A hinged metal ring clamps a music holder to a trombone. Something must lie between its metal and the instrument's silver-plated pipe, to save the finish and to grip.

From the pipe's axis: the pipe's surface is at 9 mm radius and the ring's inner wall at 9.45 mm. The ring is 14 mm wide and made of two halves, each spanning 171 degrees between the slits. Each half gets its own piece, fixed in for good, which must not reach into the slits.

The screw presses each half on the pipe with 540 to 710 N, and the joint should resist 2 N m of twist. The ring may stay on the pipe, damp, for months, and must leave no stain. At two a product we use 10,000 a year.

Rubber gives both grip and protection, but ordinary sulphur-cured rubber blackens silver. I choose peroxide-cured EPDM, which has no sulphur and stands damp.

Stock sheet of 0.5 mm is squeezed by 0.05 mm in the 0.45 mm gap, so it touches all round before the screw pulls hard. At 710 N the pressure is 710 / (18 x 14) = 2.8 MPa. With a friction of 0.3, two halves at 540 N resist 0.3 x 2 x 540 x 9 mm = 2.9 N m.

The piece is a plain strip, 14 mm wide and about 27.4 mm long, cut with a steel-rule die and glued into the half over its whole length. It ends flush with the metal at both slits. There are no lips or holes, so it fits either way round.

The model, in FreeCAD:

```python
"""Liner."""

from math import asin, degrees

import FreeCAD as App
import Part
from FreeCAD import Vector

PIPE_D = 18  # standard face: trombone mouthpiece receiver
LINER_T, LINER_SQUEEZE = 0.5, 0.05
RING_W = 14
RING_IN = PIPE_D / 2 + LINER_T - LINER_SQUEEZE
SLIT = 1.5  # between the ring's halves before tightening: take-up for the tolerances of pipe, liner and ring
SLIT_ANGLE = degrees(asin(SLIT / 2 / RING_IN))
ARCH_ANGLE = 180 - 2 * SLIT_ANGLE

section = Part.makePlane(RING_W, LINER_T, Vector(-RING_W / 2, -RING_IN, 0))
band = section.revolve(Vector(0, 0, 0), Vector(-1, 0, 0), ARCH_ANGLE)
band.rotate(Vector(0, 0, 0), Vector(1, 0, 0), -SLIT_ANGLE)

result = band
Part.show(result)
```
